Sound comes down from a gramophone's tonearm and must turn forward into a wooden horn; this duct takes it round the corner. Take as datum the centre of a 36 mm hole in the upright board at the horn's throat, on the board's rear face. The 12 mm plywood board takes wood screws. The floor is 23.5 mm below the datum. The tonearm's axis is vertical, 45 mm behind the board. Its passage comes through the top board as a 29 mm hole, and that board's underside is 131.5 mm above the datum. A felt ring 5 mm thick, squeezed to 3.5, seals the duct's upper end. The cabinet's back wall is 68 mm behind the throat board. There is no load but the felt's push. The passage should widen steadily toward the horn and must not rattle or leak. We make 200 a year.

A curved passage that grows from 29 to 36 mm cannot be bent from one tube, and 200 a year do not pay for a die. I sand-cast it in aluminium A356 round a core, and paint it black.

From the board the 36 mm passage runs 9 mm straight, then turns up on a 36 mm radius. The upright leg narrows to 29 mm at its end, 128 mm above the datum, which leaves the 3.5 mm for the felt. The walls are 4 mm. At the bend the outside is 44 mm across and stays 1 mm off the back wall, so the walls could hardly be thicker.

The flange is an oval, 80 mm wide and 46 high, to clear the floor by 0.5 mm. Its back slopes for draft. Only its face is machined. Two countersunk 3.8 mm holes, 32 mm either side of the centre, take the screws.

CAD program (CadQuery, mm):

```python
"""Horn elbow. The origin is the centre of the throat board's hole, on the board's rear face; +z points to the rear and +x up."""

import cadquery as cq

INSIDE_H = 155
THROAT_Y = 98
THROAT_Z = 23.5
DUCT_IN, DUCT_OUT, DUCT_WALL, DUCT_R = 29, 36, 4, 36
DUCT_FLANGE_W, DUCT_FLANGE_H, DUCT_FLANGE_T, DUCT_SCREW_X = 80, 46, 5, 32
GASKET_GAP = 3.5
DUCT_H = INSIDE_H - GASKET_GAP - THROAT_Z
POST_Y = 143


def duct(bend_d, end_d, lead, radius, taper):
    """A solid trunk from the origin up z: a straight, a bend toward +x, and a taper."""
    straight = cq.Workplane("XY").circle(bend_d / 2).extrude(lead)
    bend = (
        cq.Workplane("XY", origin=(0, 0, lead))
        .circle(bend_d / 2)
        .revolve(90, (radius, 0), (radius, 1))
    )
    cone = cq.Solid.makeCone(
        bend_d / 2, end_d / 2, taper,
        pnt=cq.Vector(radius, 0, lead + radius), dir=cq.Vector(1, 0, 0),
    )
    return straight.union(bend).union(cq.Workplane(obj=cone))


DUCT_PATH = (POST_Y - THROAT_Y - DUCT_R, DUCT_R, DUCT_H - DUCT_R)


def horn_elbow_body():
    """The elbow without its passage; the flange's back slopes for draft."""
    neck, rim = DUCT_OUT / 2 + DUCT_WALL, DUCT_FLANGE_W / 2 + 1
    flange = (
        cq.Workplane("XZ")
        .polyline([
            (0, 0),
            (rim, 0),
            (rim, DUCT_FLANGE_T - 0.7),
            (neck + 2.5, DUCT_FLANGE_T + 0.4),
            (neck - 0.5, DUCT_PATH[0] - 0.5),
            (0, DUCT_PATH[0] - 0.5),
        ])
        .close()
        .revolve(360, (0, 0), (0, 1))
        # the corner between the flange's back and the neck
        .edges(cq.selectors.RadiusNthSelector(1))
        .fillet(3)
    )
    oval = cq.Workplane("XY").ellipse(DUCT_FLANGE_H / 2, DUCT_FLANGE_W / 2).extrude(DUCT_R)
    return flange.intersect(oval).union(duct(2 * neck, DUCT_IN + 2 * DUCT_WALL, *DUCT_PATH))


elbow = (
    horn_elbow_body()
    .cut(duct(DUCT_OUT, DUCT_IN, *DUCT_PATH))
    .copyWorkplane(cq.Workplane("XY", origin=(0, 0, DUCT_FLANGE_T + 0.5)))
    .pushPoints([(0, s * DUCT_SCREW_X) for s in (-1, 1)])
    .cskHole(3.8, 8, 90)
)

result = elbow
```
